Ten times a year we need the lid of a sonar ring, which also carries a column with a camera on top. Datum: ring axis, angles from straight ahead.

On its underside, 24 transducer holders stand every 15 degrees. Each has a tongue 26 mm wide, 6 thick and 4 high, its four corners bevelled 1.6 mm, centred at radius 260, which must locate it. Six spacers with M6 threads stand at radius 220, at 52.5 degrees and every 60 from there.

On top, four 20 mm posts with M6 threads stand at (±85, ±85). The column's 204 mm square skin has M4 nuts at radius 90, at 0, 90, 180 and 270 degrees. Screws into posts and skin can only come from below, before the ring is closed. Two camera leads, 5 and 3 mm thick, rise near the axis.

The column and head weigh 6.5 kg. A 50 N push half a metre up gives 25 N m. The lid shows, and should be cream without painting.

A flat disc with shallow pockets, ten a year and cream right through, suits routing from 12 mm ABS sheet.

It is 540 mm across. Each tongue drops into a mortise 0.4 mm longer and wider, 4.5 mm deep, which leaves 7.5 mm of floor and about 6.5 mm of rim outside. The mortise's 2.5 mm corner radii meet the tongue's bevels first, so the play is 0.2 mm.

The 25 N m gives 57 N at spacers 440 mm apart. On a 135 mm lever that is 7.7 N m; over a strip only 200 mm wide it makes 1.6 MPa, which ABS carries easily.

Steady screw pressure is the real problem, because ABS creeps. Each M6 place is therefore bored 11 mm, with an 18 × 4 mm seat, for a metal sleeve that takes the preload. The seats for the spacers open upward and those for the posts downward, where each screw enters. The lightly loaded M4 holes are simply countersunk from below.

A 40 mm hole on the axis passes both leads with room to spare.

The model, in build123d:

```python
"""Upper ring disc. Drawn as it is routed, upside down."""

import math
from build123d import *

SLAB = 12  # thickness of the ABS sheet
PITCH = {3: 0.5, 4: 0.7, 5: 0.8, 6: 1, 8: 1.25}
CORE = {3: 2.5, 4: 3.3, 5: 4.2, 6: 5, 8: 6.8}
CLEAR = {3: 3.4, 4: 4.5, 5: 5.5, 6: 6.6, 8: 9}
SINK = {4: 9, 6: 13.5}  # countersinks for ISO 10642
LOOM_HOLE = 40  # on the ring's axis, for the camera leads
LIMITER_D = 11
LIMITER_HEAD_D = 18
LIMITER_HEAD = 4
CHANNELS = 8
PILLAR_THREAD = 7
HEM_BOLT = 12
RING_D = 540
SONARS = 24
HOLDER_R = 263
HOLDER_PLAY = 0.4
TENON = (26, 6)
TENON_L = 4
MORTISE_R = 2.5
BANK_ANGLES = [(CHANNELS * k + 3.5) * 360 / SONARS for k in range(SONARS // CHANNELS)]
RING_SPACERS = 6
RING_SPACER_R = 220
COLUMN = 204
COLUMN_POSTS = 170
UP = (Align.CENTER, Align.CENTER, Align.MIN)
SIDES, FLIP = (1, -1), Rot(180, 0, 0)


def half_section(*corners):
    """A closed outline of (radius, z) corners, to be revolved about z."""
    with BuildSketch(Plane.XZ) as section:
        with BuildLine():
            Polyline(*corners, close=True)
        make_face()
    return section.sketch


def drill_depth(d, thread):
    return thread + 3 * PITCH[d]


def tapped_hole(d, thread):
    """A blind thread down from z = 0, with its deeper core hole and the drill's point."""
    r, deep = CORE[d] / 2, drill_depth(d, thread)
    with BuildPart() as hole:
        revolve(half_section((0, 0), (d / 2, 0), (d / 2, -thread), (r, -thread), (r, -deep), (0, -deep - 0.6 * r)), Axis.Z)
    return hole.part


def grid(pitch):
    return [(sx * pitch[0] / 2, sy * pitch[1] / 2) for sx in SIDES for sy in SIDES]


def above(points, z):
    return [Pos(x, y, z) for x, y in points]


def below(points, z):
    return [Pos(x, y, z) * FLIP for x, y in points]


def polar(radius, angle):
    return radius * math.cos(math.radians(angle)), radius * math.sin(math.radians(angle))


RING_BOLTS = [polar(RING_SPACER_R, BANK_ANGLES[0] + k * 360 / RING_SPACERS) for k in range(RING_SPACERS)]
COLUMN_BOLTS = [polar(COLUMN / 2 - HEM_BOLT, a) for a in (180, 270, 0, 90)]
COLUMN_CORNERS = grid((COLUMN_POSTS, COLUMN_POSTS))
MORTISE = (TENON[1] + HOLDER_PLAY, TENON[0] + HOLDER_PLAY, TENON_L + 0.5)  # radial, along the rim, deep
MORTISE_X = HOLDER_R - TENON[1] / 2
eye = LOOM_HOLE
posts = COLUMN_CORNERS
spacers = [(x, -y) for x, y in RING_BOLTS]
pillars = ()
shells = COLUMN_BOLTS

with BuildPart() as disc:
    Cylinder(RING_D / 2, SLAB, align=UP)
    Cylinder(eye / 2, SLAB, align=UP, mode=Mode.SUBTRACT)
    with BuildSketch(Plane.XY.offset(SLAB)):
        with PolarLocations(MORTISE_X, SONARS):
            RectangleRounded(*MORTISE[:2], MORTISE_R)
    extrude(amount=-MORTISE[2], mode=Mode.SUBTRACT)
    with Locations(*above(posts, SLAB), *below(spacers, 0)):
        CounterBoreHole(LIMITER_D / 2, LIMITER_HEAD_D / 2, LIMITER_HEAD)
    if shells:
        with Locations(*above(shells, SLAB)):
            CounterSinkHole(CLEAR[4] / 2, SINK[4] / 2, counter_sink_angle=90)
    if pillars:
        with Locations(*above(pillars, SLAB)):
            add(tapped_hole(3, PILLAR_THREAD), mode=Mode.SUBTRACT)

result = disc.part
```
